- Motor pinion of a robot's elbow drive, running in grease.
- Datum: the shoulder of the motor shaft.
- Shaft: 16 mm across and 22.5 long, with a fixed key 5 mm wide that reaches 10 mm from the axis. An M6 end screw with a 22 mm washer holds the pinion.
- Mating gear: module 1.5, 99 teeth, 20°, hardened. It is 14 mm wide, from 8 to 22 mm above the shoulder, at 90 mm centre distance.
- The pinion enters through a 43 mm bore.
- 8 N m at peak, up to 5,400 rpm, reversing all day.
- Low noise and little play; 200 a year.

Centre distance and gear give the tooth count: 2 × 90 / 1.5 − 99 = 21. The tip circle is then 34.5 mm and passes the 43 mm bore.

At peak the teeth carry 8 / 0.01575 = 508 N. Bending is about 508 / (14 × 1.5 × 0.33) = 73 MPa, which is easy. Wear under constant reversing is the harder case, so the steel is 16MnCr5, case hardened. The tight spot is the keyway: its corners lie 10.6 mm from the axis and leave 3.3 mm under the tooth roots.

The teeth run from 7 to 23 mm, 1 mm past the gear on each side, so a small error in height costs no contact. Below them a 27 mm hub, just under the root circle, lets the hob run out. The top ends 0.5 mm above the shaft, so the washer clamps the pinion and not the shaft. The bore is ground after hardening, and the teeth are honed from it, because they mesh at 9 m/s.

CAD program (build123d, mm):

```python
"""J3 pinion."""

import math
from typing import NamedTuple
from build123d import *

def at(axis, level, spot=(0, 0)):
    """The point at that level along an axis. A spot is (y, z) across X, (x, z) across Y and (x, y) across Z."""
    u, v = spot[:2]
    return Vector({"X": (level, u, v), "Y": (u, level, v), "Z": (u, v, level)}[axis])


def polar(radius, angle, centre=(0, 0)):
    return (centre[0] + radius * math.cos(math.radians(angle)), centre[1] + radius * math.sin(math.radians(angle)))


def slab(points, axis, start, end, mode=Mode.ADD):
    extrude(Face(Wire.make_polygon([at(axis, start, p) for p in points])), end - start, dir=at(axis, 1), mode=mode)


def block(x, y, z, mode=Mode.ADD):
    slab([(x[0], y[0]), (x[1], y[0]), (x[1], y[1]), (x[0], y[1])], "Z", *z, mode)


def spun(profile, axis="Z", spot=(0, 0)):
    wire = Wire.make_polygon([at(axis, level, (spot[0] + r, spot[1])) for r, level in profile])
    return Solid.revolve(Face(wire), 360, Axis(at(axis, 0, spot), at(axis, 1)))


def lathe(profile, axis="Z", spot=(0, 0), mode=Mode.ADD):
    """Revolves a profile of (radius, level)."""
    add(spun(profile, axis, spot), mode=mode)


def stepped(start, outside, inside=(), edge=0.5, press_step=0.2):
    """The profile of a turned piece from start, by steps (d, up to) outside and inside, with its outer corners chamfered. A step up to a press fit is a taper."""
    way, profile = math.copysign(1, outside[-1][1] - start), []

    def chain(steps):
        befores = [(math.inf, start), *steps]
        return [(d / 2, level) for (last, begin), (d, end) in zip(befores, steps) for level in (begin + way * 2 * (abs(d - last) < press_step), end)]
    sharp = chain(outside) + chain(inside or [(0, outside[-1][1])])[::-1]
    for a, b, c in zip(sharp[-1:] + sharp, sharp, sharp[1:] + sharp[:1]):
        convex = way * ((b[0] - a[0]) * (c[1] - b[1]) - (b[1] - a[1]) * (c[0] - b[0])) > 0.5 * math.dist(a, b) * math.dist(b, c)
        cut_back = min(edge, 0.4 * math.dist(a, b), 0.4 * math.dist(b, c))
        profile += [tuple(q + (p - q) * cut_back / math.dist(n, b) for p, q in zip(n, b)) for n in (a, c)] if convex and b[0] and edge else [b]
    return profile


class Servo(NamedTuple):
    """A motor's sizes. Pairs are (d, length), but key is its width and the reach of its keyway from the axis. The pinion is drawn from the shaft's shoulder, z = 0, and the shaft points up."""

    frame: float
    flange: float
    length: float
    pilot: tuple
    bolt_circle: float
    bolt: int
    rotor: float
    journal: float
    shaft: tuple
    key: tuple
    end_thread: int
    brake: tuple
    encoder: tuple


MIDDLE = Servo(80, 8, 118, (70, 3), 90, 6, 40, 20, (16, 22.5), (5, 10.3), 6, (74, 26), (56, 20))


def keyway(servo, start, end):
    block((0, servo.key[1]), (-servo.key[0] / 2, servo.key[0] / 2), (start, end), Mode.SUBTRACT)


def shaft_end(servo):
    """Level of the end washer above the shaft's shoulder."""
    return servo.shaft[1] + 0.5


BACKLASH = 0.1


def spur_teeth(module, teeth, start, end):
    """Cuts 20 degree involute gaps, with a tooth on +x."""
    pitch, involute = module * teeth / 2, lambda a: math.tan(a) - a
    base, root, tip = pitch * math.cos(math.radians(20)), pitch - 1.25 * module, pitch + module
    half = lambda r: math.degrees((math.pi * module / 2 - BACKLASH) / 2 / pitch + involute(math.radians(20)) - involute(math.acos(min(base / r, 1))))
    low = max(base, root)
    radii, edges = (low, (low + tip) / 2, tip + 0.2), []
    for k in range(teeth):
        a, b = 360 * k / teeth, 360 * (k + 1) / teeth
        point = lambda r, angle: at("Z", start, polar(r, angle))
        rising, falling = [point(r, a - half(r)) for r in radii], [point(r, a + half(r)) for r in radii]
        floor = [point(root, a + half(low)), point(root, b - half(low))]
        edges += [Edge.make_three_point_arc(*rising), Edge.make_line(rising[2], falling[2]), Edge.make_three_point_arc(*falling), Edge.make_line(*floor)]
        if low > root:
            edges += [Edge.make_line(falling[0], floor[0]), Edge.make_line(floor[1], point(low, b - half(low)))]
    extrude(Face(Wire(edges)), end - start, dir=(0, 0, 1), mode=Mode.INTERSECT)


def tip_diameter(module, teeth):
    return module * (teeth + 2)


J3_MODULE = 1.5
J3_PINION_TEETH = 21
J3_PINION_FACE = (7, shaft_end(MIDDLE))
J3_PINION = stepped(0, [(27, J3_PINION_FACE[0]), (tip_diameter(J3_MODULE, J3_PINION_TEETH), J3_PINION_FACE[1])], [(MIDDLE.shaft[0], J3_PINION_FACE[1])])

with BuildPart() as piece:
    lathe(J3_PINION)
    spur_teeth(J3_MODULE, J3_PINION_TEETH, 0, J3_PINION_FACE[1])
    keyway(MIDDLE, 0, J3_PINION_FACE[1])

result = piece.part
```
